Background: a gear shaper's central lubricator feeds the stroke drive's bearings through 6 mm tubes. The supply is split four ways at two places, once on the base and once on the gearbox.

Requirements
- On the base: supply in at one end, one line out at the other end, three lines out at one long side.
- On the gearbox: supply in at one end, three lines out at one long side, one line out at the opposite side.
- All fittings have M10 x 1 threads 8 mm long, with hexagons of 13 across flats on the three side lines and up to 14 elsewhere.
- Both seats are flat. The gearbox's is 205 x 136 mm.
- Oil ISO VG 68 at up to 20 bar; oil mist outside.
- 40 a year over both places.

The two places differ only in where the fifth line leaves. One block with six ports serves both, with the unused port plugged, so there is a single piece to make and stock.

It is milled from C45 flat bar to 78 x 38 x 22 and drilled from five sides: the ports from both ends and both long sides, the screw holes from the top. A 5 mm gallery runs from end to end, and 4 mm drillings join the side ports to it.

The three outlets are 18 mm apart. A 13 mm hexagon is 15 over its corners, which leaves 3 mm between neighbours. The gallery lies 11 mm above the seat, so a 14 mm hexagon, 16.2 over corners, clears the seat by 2.9 mm.

Two 5.5 mm holes for M5 screws go through near the ends, 12 mm off the centre line. That leaves over 4 mm of steel between hole and end port, which is ample at 20 bar.

The part in CadQuery (millimetres):

```python
"""Oil distributor."""

import cadquery as cq

DISTRIBUTOR = (78, 38, 22)
OUTLET_PITCH = 18
PORT_D = 10
PORT_PITCH = 1
PORT_DEPTH = 8
CLEAR = {3: 3.4, 4: 4.5, 5: 5.5, 6: 6.6, 8: 9, 10: 11, 12: 13.5, 16: 17.5}

DISTRIBUTOR_SCREWS = [(a * 31, 12) for a in (-1, 1)]


def ports(box, outlets):
    """An oil block's ports: its outlets, then its two ends."""
    height = box[2]
    return [*((">Y", (x, 0, height / 2)) for x in outlets), ("<X", (0, 0, height / 2)), (">X", (0, 0, height / 2))]


DISTRIBUTOR_PORTS = [*ports(DISTRIBUTOR, (-OUTLET_PITCH, 0, OUTLET_PITCH)),
                     ("<Y", (OUTLET_PITCH, 0, DISTRIBUTOR[2] / 2))]


def oil_port(body, face, origin, depth, bore=4):
    for diameter, deep in ((PORT_D, PORT_DEPTH + 2), (PORT_D - PORT_PITCH, PORT_DEPTH + 4), (bore, depth)):
        body = body.faces(face).workplane(origin=origin).hole(diameter, deep)
    return body


length, width, height = DISTRIBUTOR
body = (
    cq.Workplane("XY")
    .box(length, width, height, centered=(True, True, False))
    .faces("<X").workplane(origin=(0, 0, height / 2))
    .hole(5)
)
for face, origin in DISTRIBUTOR_PORTS:
    body = oil_port(body, face, origin, width / 2)

result = (
    body.faces(">Z").workplane(origin=(0, 0, 0))
    .pushPoints(DISTRIBUTOR_SCREWS)
    .hole(CLEAR[5])
)
```
